A carriage hangs on to a robot arm by 7 mm rollers, and this track guides them along one link. Measure x from the link's first hinge and z from its mid-height; the second hinge is at x = 200. The track sits on the face z = 21, in an 8.2 mm round seat at x = 48 and a slot 8.2 x 9.2 mm at x = 138, both 1.8 mm deep, with pilots for 2.9 mm screws. Rollers run at z = 31.3 to 34.3, under posts that end at z = 34.7, and press sideways with about 15 N. The heads of their pins, 4.2 mm across, reach in to z = 30.4. At each hinge the next track swings ±50°. Its rails reach the axis at z = 33 to 34.5 at the first hinge, and at 30.25 to 32.75 at the second. Hinge shafts end at z = 27.5, and a moving ear lies under the track up to x = 21. Indoor use; ten a year.

The rollers need a straight, smooth groove, so the track is printed in PLA with its running face on the bed. It is 20 mm wide and ends at z = 34.5, 0.2 mm under the posts. The groove is 7.3 mm wide, and its floor at z = 30 stays clear of the rollers, and 0.4 mm clear of their pins' heads.

Each end is cut back at 25°, half of the largest bend, plus 0.5 mm. That alone would leave a roller without a wall on the outside of a bend. The rails therefore reach the hinge axis, low at one end and high at the other, and overlap the next track's with 0.25 mm between. The groove widens over the last 6 mm to catch the roller.

The ends are undercut to z = 28, which clears the shaft by 0.5 mm and leaves 2 mm of floor. A 0.3 mm relief clears the moving ear.

Two 8 mm spigots take the side force. The second screw's hole is a slot, like its seat. Both heads sink below the groove's floor.

CAD program (CadQuery, mm):

```python
"""Lower long track."""

import math
import cadquery as cq

LONG = 200
BEND_RANGE = 50
PLAY = 0.3
SLIP = 0.5  # the second of two printed pegs lies in a slot that is so much longer each way
LINK_HALF = 21
ROOT_END = 24.5
CLEAR = 3.3
HEAD_BORE = 6
TRACK_HALF, TRACK_TOP, GROOVE_W, GROOVE_FLOOR = 10, 34.5, 7.3, 30
TRACK_NOSE, UNDERCUT_D, UNDERCUT_X, UNDERCUT_Z = 0.5, 30.2, 12.1, 28
FLARE_HALF, FLARE_L = 5.2, 6  # the groove is wider at a hinge
KNUCKLE_W, KNUCKLE_Z, KNUCKLE_PLAY = 2.4, 33, 0.25  # rail ends that overlap at a hinge
TRACK_SEAT_Z, SPIGOT_D, SPIGOT_H = 25, 8, 1.5
TRACK_HEAD_BORE = HEAD_BORE + SLIP  # lets a track's far screw stand off centre in its slot
LONG_SCREWS_X = (48, 138)
BOTH = (1, -1)


def slab(x, y, z):
    """A block between two values on each axis."""
    size = [abs(b - a) for a, b in (x, y, z)]
    middle = tuple(sum(span) / 2 for span in (x, y, z))
    return cq.Workplane("XY").box(*size).translate(middle)


def prism(points, z):
    """An upright block with a polygon as its outline, between two heights."""
    return cq.Workplane("XY", origin=(0, 0, z[0])).polyline(points).close().extrude(z[1] - z[0])


def knuckle(track, x, inward):
    """The rails of two tracks reach the hinge axis, one above the other, so that a roller has a wall on the outside of a bend."""
    upper, lower = (KNUCKLE_Z, TRACK_TOP), (GROOVE_FLOOR + KNUCKLE_PLAY, KNUCKLE_Z - KNUCKLE_PLAY)
    own, other = (lower, (lower[1], TRACK_TOP)) if inward > 0 else (upper, (UNDERCUT_Z, KNUCKLE_Z))
    tip = FLARE_HALF + KNUCKLE_W
    reach = math.sin(math.radians(BEND_RANGE)) * tip + 0.4
    room = [(0, GROOVE_W / 2 - 0.7), (reach, GROOVE_W / 2 - 0.7), (reach, FLARE_HALF + 0.2), (reach / 2, tip + 1.2), (0, tip + 1.2)]
    for s in BOTH:
        track = track.union(slab((x + inward * 0.1, x + inward * FLARE_L), (s * GROOVE_W / 2, s * tip), own))
        track = track.cut(prism([(x + inward * u, s * v) for u, v in room], other))
    mouth = [(0, FLARE_HALF), (FLARE_L, GROOVE_W / 2), (FLARE_L, -GROOVE_W / 2), (0, -FLARE_HALF)]
    return track.cut(prism([(x + inward * u, v) for u, v in mouth], (GROOVE_FLOOR, TRACK_TOP)))


start = 0
end = LONG
screws = [(x, 0) for x in LONG_SCREWS_X]

taper = math.tan(math.radians(BEND_RANGE / 2))
ys = (TRACK_HALF, 0, -TRACK_HALF)
rear = [(start + TRACK_NOSE + abs(y) * taper, y) for y in ys]
front = [(end - TRACK_NOSE - abs(y) * taper, y) for y in ys]

track = prism(rear + front[::-1], (LINK_HALF, TRACK_TOP))
track = track.cut(slab((start, end), (-GROOVE_W / 2, GROOVE_W / 2), (GROOVE_FLOOR, TRACK_TOP)))

for x, inward in zip((start, end), BOTH):
    undercut = cq.Workplane("XY", origin=(x, 0, LINK_HALF)).circle(UNDERCUT_D / 2).extrude(UNDERCUT_Z - LINK_HALF)
    track = track.cut(undercut)
    track = track.cut(slab((x, x + inward * UNDERCUT_X), (-TRACK_HALF, TRACK_HALF), (LINK_HALF, UNDERCUT_Z)))
    track = knuckle(track, x, inward)

track = track.cut(slab((start, ROOT_END), (-TRACK_HALF, TRACK_HALF + 0.8), (LINK_HALF, LINK_HALF + PLAY)))

spigots = cq.Workplane("XY", origin=(0, 0, LINK_HALF)).pushPoints(screws).circle(SPIGOT_D / 2).extrude(-SPIGOT_H)
seat = cq.Workplane("XY", origin=(0, 0, TRACK_SEAT_Z))
result = (
    track.union(spigots)
    .cut(seat.pushPoints(screws).circle(TRACK_HEAD_BORE / 2).extrude(10))
    .cut(seat.pushPoints(screws[:1]).circle(CLEAR / 2).extrude(-10))
    .cut(seat.pushPoints(screws[1:]).slot2D(2 * SLIP + CLEAR, CLEAR).extrude(-10))
)
```
